The fixed core of a three-phase, four-pole motor for 3 kW at 50 Hz carries the winding and guides its field round the rotor. 3,000 motors a year.

- Rotor: 93.3 mm across and 120 mm long, on the same axis, with an air gap of 0.35 mm.
- Frame: an aluminium barrel with a 150 mm H7 bore (150.00 to 150.04 mm) and a 4.5 mm wall between its fins that surrounds this part, takes its heat and holds it against 33 N m. Both may reach 150 °C.
- Winding: 2,160 enamelled wires of 0.85 mm run through this part in all, shared evenly by the phases and poles. Finished coils are drawn in from the bore, into insulating liners, and impregnated.
- The field alternates at 50 Hz, so eddy currents must be kept low.

An alternating field would drive eddy currents through solid iron, so the core is a stack of 0.5 mm sheets of M400-50A, 120 mm long like the rotor. At this volume a stamping die pays, and it cuts all slots at once. The stack is welded along its back.

There are 36 slots, three for each pole and phase, with 60 wires in each. Their copper fills 60 x 0.567 = 34 mm² of about 72, which leaves room for liners and for drawing in. The slots widen outwards from 4.4 to 6.2 mm, so the teeth between them stay 4.2 to 4.3 mm wide and carry the flux evenly. Mouths of 2.5 mm let the wires pass.

The bore is 94 mm for the 0.35 mm gap. The outside is 150.2 mm, 0.2 mm over the frame's bore. Aluminium outgrows steel by 150 x 9.8 x 10⁻⁶ x 130 = 0.19 mm at 150 °C, so only 0.01 mm of the grip is left there. With the frame's bore at the top of H7, 0.04 mm larger, the core is 0.03 mm loose, and the press fit alone would let it turn. So a steel pin holds it: once the core is in, a 6 mm hole is drilled through the frame's wall and 6 mm deep into the core's back, at mid-length, and the pin is driven into both and sealed outside. The hole lies over a tooth, at 45°, where the frame has no fins, and leaves 6.6 mm of the back's 12.6 mm under it. The pin takes 33 / 0.075 = 440 N, which is 440 / (6 x 4.5) = 16 MPa on the aluminium. The frame's designer is asked for the same 6 mm hole through the wall.

The part in build123d (millimetres):

```python
"""Stator core."""

from build123d import *

STATOR_TIGHT = 0.1
STATOR_D = 150
STATOR_BORE = 94
CORE_L = 120
SLOTS = 36
STATOR_SLOT = (STATOR_BORE / 2 + 0.8, 62.5, 4.4, 6.2)
SLOT_MOUTH = 2.5
PIN_D = 6
PIN_DEPTH = 6
PIN_ANGLE = 45  # over a tooth, and clear of the frame's fins


def slot_outline(inner, outer, inner_width, outer_width):
    """A round-ended slot on +x between two radii."""
    a, b = inner_width / 2, outer_width / 2
    with BuildSketch() as slot:
        with BuildLine():
            Line((inner + a, -a), (outer - b, -b))
            ThreePointArc((outer - b, -b), (outer, 0), (outer - b, b))
            Line((outer - b, b), (inner + a, a))
            ThreePointArc((inner + a, a), (inner, 0), (inner + a, -a))
        make_face()
    return slot.sketch


stock = 0

with BuildPart() as core:
    with BuildSketch():
        Circle(STATOR_D / 2 + STATOR_TIGHT + stock)
        Circle(STATOR_BORE / 2 - stock, mode=Mode.SUBTRACT)
        with PolarLocations(0, SLOTS):
            add(slot_outline(*STATOR_SLOT), mode=Mode.SUBTRACT)
        with PolarLocations(STATOR_BORE / 2, SLOTS):
            Rectangle(5, SLOT_MOUTH, mode=Mode.SUBTRACT)
    extrude(amount=CORE_L)
    # the pin's hole, drilled through the frame's wall once the core is in
    with Locations(Rot(0, 0, PIN_ANGLE) * Pos(STATOR_D / 2 + STATOR_TIGHT, 0, CORE_L / 2) * Rot(0, 90, 0)):
        Cylinder(PIN_D / 2, 2 * PIN_DEPTH, mode=Mode.SUBTRACT)

result = core.part
```
